Three of these carry a 58 g toy that a 1.5 N unbalance shakes at 117 Hz, and they must turn that shaking into a slide toward the head; with 30,000 toys a year, 90,000 are needed. Taking the fixing screw's axis at the plate's underside as datum, the screw is 2.6 mm with a 5.3 mm head, two posts 1.3 mm across and 1.3 high stand 3.4 mm toward the tail and 1.05 to either side, and the floor is 26 mm below. A user must be able to bend the front one by hand to steer, and all three should be interchangeable.

It must spring 117 times a second, yet take a lasting bend from a hand. Stainless spring wire does both; it is bent on a wire former and then stress-relieved.

- The wire is 0.6 mm, which passes the 0.8 mm gap between the posts. With weight and shake pressing straight up on one leg, 2.1 N × 9.4 mm / 0.0212 mm³ = 930 MPa at the screw head's edge, below the roughly 1,300 at which such wire yields. Fatigue life is still to be tested.
- An eye, 2.9 mm inside and 4.1 outside, lies wholly under the screw head.
- A short arm runs 4.8 mm back between the posts, which stop the leg from swivelling.
- The long arm is raked 17° toward the tail, so each downward push slides the body toward the head.
- The foot is a second loop of the same size: a round runner, with no wire end pointing at the table.

The model, in FreeCAD:

```python
"""Leg. The screw's axis is z; the eye lies under z = 0, the arms run toward the tail."""

import FreeCAD as App
import Part
from FreeCAD import Vector
from math import asin, cos, degrees, radians, sin, sqrt, tan

PLATE_Z = 26
WIRE_D, LOOP_R, LOOP_SWEEP, KNEE_R = 0.6, 1.75, 290, 1.2  # radii on the wire's centre line
SHORT_ARM, RAKE = 4.8, 17
LOOP_NECK = sqrt((LOOP_R + KNEE_R) ** 2 - KNEE_R**2)  # from a loop's centre to where the straight wire begins
NECK_BEND = 90 - degrees(asin(KNEE_R / (LOOP_R + KNEE_R)))
KNEE_SETBACK = KNEE_R * tan(radians(90 - RAKE) / 2)
LONG_ARM = (PLATE_Z - WIRE_D - LOOP_R) / cos(radians(RAKE))  # from the knee to the foot's centre


def polar(radius, angle):
    return Vector(radius * cos(radians(angle)), radius * sin(radians(angle)), 0)


def arc(a, b, c):
    return Part.Arc(a, b, c).toShape()


def line(a, b):
    return Part.LineSegment(a, b).toShape()


# a loop and its neck, from the wire's open end to the straight arm along +x
loop_start = 90 - NECK_BEND
loop = [
    polar(LOOP_R, loop_start + LOOP_SWEEP),
    polar(LOOP_R, loop_start + LOOP_SWEEP / 2),
    polar(LOOP_R, loop_start),
    Vector(LOOP_NECK, KNEE_R, 0) + polar(KNEE_R, 270 - NECK_BEND / 2),
    Vector(LOOP_NECK, 0, 0),
]

upper = [p + Vector(0, 0, -WIRE_D / 2) for p in loop]

foot = Vector(
    SHORT_ARM + LONG_ARM * sin(radians(RAKE)),
    0,
    -WIRE_D / 2 - LONG_ARM * cos(radians(RAKE)),
)
turn = App.Rotation(Vector(1, 0, 0), 90) * App.Rotation(Vector(0, 0, 1), 90 + RAKE)
lower = [foot + turn.multVec(p) for p in loop]

# the knee bends down in the XZ plane
knee_x, knee_z = SHORT_ARM - KNEE_SETBACK, -WIRE_D / 2 - KNEE_R
knee = [
    Vector(knee_x + KNEE_R * cos(radians(a)), 0, knee_z + KNEE_R * sin(radians(a)))
    for a in (90, (90 + RAKE) / 2, RAKE)
]

path = Part.Wire([
    arc(upper[0], upper[1], upper[2]),
    arc(upper[2], upper[3], upper[4]),
    line(upper[4], knee[0]),
    arc(knee[0], knee[1], knee[2]),
    line(knee[2], lower[4]),
    arc(lower[4], lower[3], lower[2]),
    arc(lower[2], lower[1], lower[0]),
])
tangent = loop[0].cross(Vector(0, 0, 1))
profile = Part.Wire([Part.Circle(upper[0], tangent, WIRE_D / 2).toShape()])
leg = path.makePipeShell([profile], True, False)

result = leg
Part.show(result)
```
